- Oil reservoir under a helicopter's main gearbox.
- Datum: centre of the joint face; x across, y aft, z up.
- The gearbox's underside is flat, 100 wide and 220 long, with an opening of 70 × 174. Eight M5 threads at x ±44, y ±33 and ±98. A rubber gasket, 0.8 squeezed, lies between.
- At least 0.55 l below the joint.
- A pump's hose union, M12 × 1.5, screws into the aft end on the centre line. Its hole must stay covered with 0.25 l left.
- A magnetic drain plug, M12 × 1.5, is reached from below, within x ±76 and y −170 to 36.
- Free depth below the joint: 90.
- Hot oil, vibration. Ten a year.

Ten pans don't pay for a casting pattern, and a milled one has no pores to leak. I cut it from a block of 6061, the outside first.

Inside it matches the opening, 70 by 174 mm, and is 54.5 mm deep: 0.65 l. The corners have a 12 mm radius, so a stout cutter can reach the floor. Walls and floor are 3.5 mm, and a 5 mm flange presses the gasket evenly between the eight screws.

3.5 mm is too little for an M12 × 1.5 thread. At the drain, a round boss adds 5 mm below the floor. At the suction port the wall is thickened by 5 mm on the inside, so the aft face stays flat for the union's seal. Both threads are then 8.5 mm long.

The suction hole lies between 3.5 and 15.5 mm above the floor, so 0.19 l covers it. Settled debris stays below it, for the magnet.

The model, in build123d:

```python
"""Sump."""

import math
from build123d import *

def sind(a):
    return math.sin(math.radians(a))


def tand(a):
    return math.tan(math.radians(a))


def corners(a, b):
    return [(-a, -b), (a, -b), (a, b), (-a, b)]


def frame(at, z, x=None):
    """A place with its z axis along z."""
    return Plane(origin=at, z_dir=z, x_dir=x).location


Y = Vector(0, 1, 0)
Z = Vector(0, 0, 1)
UP = (Align.CENTER, Align.CENTER, Align.MIN)
CLEAR = {3: 3.4, 4: 4.5, 5: 5.5, 6: 6.6, 8: 9, 10: 11}
THROUGH = 600


def outline(points, radius=0, on=Plane.XY):
    """A flat face from (u, v) or (u, v, corner radius)."""
    spots, edges, arcs = [Vector(p[0], p[1]) for p in points], [], []
    for k, (p, spot) in enumerate(zip(points, spots)):
        r = p[2] if len(p) > 2 else radius
        a, b = (spots[k - 1] - spot).normalized(), (spots[(k + 1) % len(spots)] - spot).normalized()
        half = a.get_angle(b) / 2
        arcs.append((spot + a * (r / tand(half)), spot + (a + b).normalized() * (r / sind(half) - r), spot + b * (r / tand(half))) if r else (spot, None, spot))
    for (start, mid, end), after in zip(arcs, arcs[1:] + arcs[:1]):
        edges += [Edge.make_three_point_arc(start, mid, end)] if mid else []
        edges += [Edge.make_line(end, after[0])] if (after[0] - end).length > 1e-6 else []
    face = Face(Wire(edges))
    return on * (face if face.normal_at().Z > 0 else -face)


def holes(spots, d, depth=None, on=Plane.XY):
    """Plain holes into the face that lies in the plane; without a depth, right through."""
    with Locations(*[on.location * Pos(*s) for s in spots]):
        Cylinder(d / 2, THROUGH * 2, mode=Mode.SUBTRACT) if depth is None else Cylinder(d / 2, depth, align=(Align.CENTER, Align.CENTER, Align.MAX), mode=Mode.SUBTRACT)


def rod(start, way, d, length, mode=Mode.ADD):
    with Locations(frame(start, way)):
        Cylinder(d / 2, length, align=UP, mode=mode)


CASE_FLAT = 52
SUMP, SUMP_WALL, SUMP_FLANGE, SUMP_BOSS = (35, 87, 58), 3.5, 5, (22, 5)  # half the width and length inside, and the depth outside
SUMP_SCREWS = corners(44, 33) + corners(44, 98)
DRAIN_AT = (0, -40)
SUCTION_Z = 13 - SUMP[2]
SUMP_RIM = (CASE_FLAT - 2, 105)

(a, b, deep), (boss, high) = SUMP, SUMP_BOSS
with BuildPart() as part:
    extrude(outline(corners(*SUMP_RIM), 6), SUMP_FLANGE, dir=-Z)
    extrude(outline(corners(a + SUMP_WALL, b + SUMP_WALL), 12 + SUMP_WALL), deep, dir=-Z)
    rod((*DRAIN_AT, -deep), -Z, boss, high)
    room = [(-a, -b, 12), (a, -b, 12), (a, b, 12), (boss / 2 + 4, b, 8), (boss / 2 - 2, b - high, 4), (2 - boss / 2, b - high, 4), (-boss / 2 - 4, b, 8), (-a, b, 12)]
    extrude(outline(room), deep - SUMP_WALL, dir=-Z, mode=Mode.SUBTRACT)
    holes(SUMP_SCREWS, CLEAR[5])
    holes([DRAIN_AT], 12)  # M12 x 1.5
    rod((0, b + SUMP_WALL, SUCTION_Z), -Y, 12, SUMP_WALL + high + 2, Mode.SUBTRACT)  # M12 x 1.5

result = part.part
```
